- Keeps a lift-off fruit crate in place on a vehicle; four pegs under the crate's floor drop into holes.
- 40 a year.
- The crate's floor is 5 mm polypropylene with a 14 mm hole for each peg.
- Below it, flush with the floor's underside, are aluminium beams with 3 mm walls and 22 mm holes. The holes lie 436 mm apart across the vehicle and 125 mm apart along it.
- Inside each beam, a screw head rises to 39 mm below the floor.
- A full crate weighs 53 kg. Allow 300 N sideways when braking, taken by two pegs.
- Two people lower the crate by feel. Outdoors, with temperature swings of 30 °C.

The peg is polypropylene like the crate, because only like plastics weld well. It is a plain turned piece, since 40 a year come quickly from bar.

A 13.7 mm neck, 5 mm long, fills the floor's hole and is welded there. Below it the body steps out to 20 mm, so the shoulder bears on the floor's underside. In the 22 mm hole that leaves 1 mm all round. Over 436 mm the crate grows about 1.6 mm in 30 °C, 0.8 mm at each side, so it still lifts off on a hot day.

The body reaches 35 mm down, 4 mm short of the screw head. That length and a 3 mm chamfer at the tip let people find the holes before the crate settles.

Sideways, each peg takes 150 N. A 6 mm bore runs through it, which leaves 119 mm² in the neck and a shear stress of 1.3 MPa.

The model, in FreeCAD:

```python
"""Crate peg. Welded into the crate's floor."""

import FreeCAD as App
import Part
from FreeCAD import Vector

CRATE_T = 5
PEG_D = 20
PEG_L = 35
PEG_NECK = 14

neck = PEG_NECK / 2 - 0.15
points = [
    (3, -PEG_L),
    (PEG_D / 2 - 3, -PEG_L),
    (PEG_D / 2, -PEG_L + 3),
    (PEG_D / 2, 0),
    (neck, 0),
    (neck, CRATE_T - 0.5),
    (neck - 0.5, CRATE_T),
    (3, CRATE_T),
]
outline = Part.makePolygon([Vector(x, 0, z) for x, z in points + points[:1]])

result = Part.Face(outline).revolve(Vector(0, 0, 0), Vector(0, 0, 1), 360)
Part.show(result)
```
